Design the plate that keeps two rubber squeegees and a small roller under a pool cleaner's body. It lies in a recess 34.6 x 222.6 mm, 5 mm deep, with 14 mm corners. Datum: the middle of the recess's roof; y runs along it.

- Squeegees: one each side, from y = 22 to 107, on x = 0. The head is 7 mm wide, 88 mm long and 1.5 mm thick, and lies against the roof. The blade below is 2.4 mm thick. They must not rattle.
- Roller: 25 mm across and 7 mm wide, at the middle. Its 3 mm pin is 18 mm long and lies 2.5 mm above the roof's face in a cradle, which takes the roller's load. The plate only keeps the pin from dropping out.
- Screws: 2.9 mm, with heads 2.4 mm high, at (-11, ±82) and (11, ±32). Nothing but squeegees and roller may stand out of the recess.
- Sun and chlorinated water; 60,000 a year.

The recess's depth settles the thickness: a 2.5 mm plate and a 2.4 mm screw head fill 4.9 of the 5 mm, so the heads stay inside.

Each squeegee's head lies in a pocket 7.8 mm wide and 1.2 mm deep. The head is 1.5 mm thick, so the screws squeeze it by 0.3 mm against the roof and it can't rattle. The blade passes through a 2.7 mm slot, which leaves a ledge about 2.5 mm wide and 1.3 mm thick under each side of the head.

The roller turns in an opening of 26 x 8 mm. Beside it stand two low pads, 0.95 mm high, which end 0.05 mm under the pin and hold it in its cradle without carrying the load.

Everything opens up or down, so a plain two-part injection mould makes it without slides. ASA withstands the sun and the pool water.

CAD program (CadQuery, mm):

```python
"""Squeegee holder. Its face against the base is z = 0."""

import cadquery as cq

WALL = 2.5
CLEAR_D = 3.3
FLAP_T = 1.5
SQUEEGEE_X = 58
SQUEEGEE_FROM = 22
SQUEEGEE_TO = 107
HOLDER_HALF, HOLDER_Y, HOLDER_Z = 17, 111, 16
HOLDER_SCREWS = [(x, s * y) for x, y in ((-11, 82), (11, 32)) for s in (1, -1)]
SKID_R, SKID_W, SKID_PIN_D = 12.5, 7, 3
MID_SKID = (SQUEEGEE_X, 0, 18.5)
MID_PIN_LENGTH = 18


def both_sides(y):
    return [(0, y), (0, -y)]


reach, half = SKID_R + 0.5, SKID_W / 2 + 0.5
pad_from, pad_to = half + 0.7, MID_PIN_LENGTH / 2
squeegee_y = (SQUEEGEE_FROM + SQUEEGEE_TO) / 2
squeegee_length = SQUEEGEE_TO - SQUEEGEE_FROM

flap_pockets = (
    cq.Workplane("XY")
    .pushPoints(both_sides(squeegee_y))
    .rect(2 * 3.9, squeegee_length + 2 * 1.9)
    .extrude(0.3 - FLAP_T)
    .edges("|Z")
    .fillet(1.2)
)
squeegee_slots = (
    cq.Workplane("XY")
    .pushPoints(both_sides(squeegee_y))
    .rect(2 * 1.35, squeegee_length + 2 * 0.2)
    .extrude(-WALL)
    .edges("|Z")
    .fillet(0.8)
)
skid_window = (
    cq.Workplane("XY")
    .rect(2 * reach, 2 * half)
    .extrude(-WALL)
    .edges("|Z")
    .fillet(1)
)
pin_pads = (
    cq.Workplane("XY")
    .pushPoints(both_sides((pad_from + pad_to) / 2))
    .rect(2 * 1.3, pad_to - pad_from)
    .extrude(MID_SKID[2] - SKID_PIN_D / 2 - HOLDER_Z - 0.05)
)

holder = (
    cq.Workplane("XY")
    .rect(2 * HOLDER_HALF, 2 * HOLDER_Y)
    .extrude(-WALL)
    .edges("|Z")
    .fillet(14)
    .union(pin_pads)
    .cut(flap_pockets)
    .cut(squeegee_slots)
    .cut(skid_window)
)
screw_holes = cq.Workplane("XY").pushPoints(HOLDER_SCREWS).circle(CLEAR_D / 2).extrude(-WALL)

result = holder.cut(screw_holes)
```
